We want a warning sign to show above a vehicle's roof, held on its front wall. This is the upright between them. Heights count from the deck.

- Two clips with a 10 mm bore grip it on the front wall, at 340 and 480 mm.
- The roof is at 526 mm.
- The sign's centre is at 742 mm. It takes two M3 screws, 48 mm above and below that, passing through from front to back.

Children and shutters will knock it: allow 100 N on the upright at the height of the sign's centre, forward or back, without a lasting bend. It stands in rain and chlorine mist. The yearly number is 40.

100 N acts 262 mm above the upper clip, so the mast sees 26 N m there. The clips fix its diameter at 10 mm, and a solid round of that size has 98 mm³: 267 MPa. That is about the yield of 6061-T6, so I take 7075-T6, which has well over 400 MPa. A tube would be weaker still.

The rest is simple: a bar sawn to 550 mm, reaching from 310 to 860 mm, with two 3.4 mm cross holes at 694 and 790 mm. The lower one is 48 mm from the load and sees only 4.8 N m, so the metal it removes doesn't decide the strength. The lower end stands 30 mm below the middle of the bottom clip, which therefore grips over its full width. Paint protects the alloy, which resists chlorine poorly when bare.

The saw leaves sharp edges at both ends, and the upper end stands free where children can knock against it. Both ends therefore have a chamfer of 1 mm, cut before the bar is painted.

The model, in OpenSCAD:

```openscad
// Mast. z counts from its lower end, which stands 310 mm above the deck; y runs from back to front.

$fn = 96;

eps = 0.01;
clear_3 = 3.4;
mast_d = 10;
mast_z = [310, 860];
mast_edge = 1; // chamfer on both ends, cut before painting: children can knock against the upper one
sign_z = 742;
sign_screws = [-48, 48];

// Round rod standing on z = 0, chamfered at both ends.
module rod(d, h, edge) {
    cylinder(h = edge, d1 = d - 2 * edge, d2 = d);
    translate([0, 0, edge - eps])
        cylinder(h = h - 2 * edge + 2 * eps, d = d);
    translate([0, 0, h - edge])
        cylinder(h = edge, d1 = d, d2 = d - 2 * edge);
}

module mast() {
    difference() {
        rotate_extrude()
            polygon([
                [0, 0],
                [mast_d / 2 - mast_edge, 0],
                [mast_d / 2, mast_edge],
                [mast_d / 2, mast_z[1] - mast_z[0] - mast_edge],
                [mast_d / 2 - mast_edge, mast_z[1] - mast_z[0]],
                [0, mast_z[1] - mast_z[0]]
            ]);
        for (z = sign_screws)
            translate([0, 0, sign_z + z - mast_z[0]])
                rotate([90, 0, 0])
                    cylinder(h = 2 * mast_d, d = clear_3, center = true);
    }
}

mast();
```
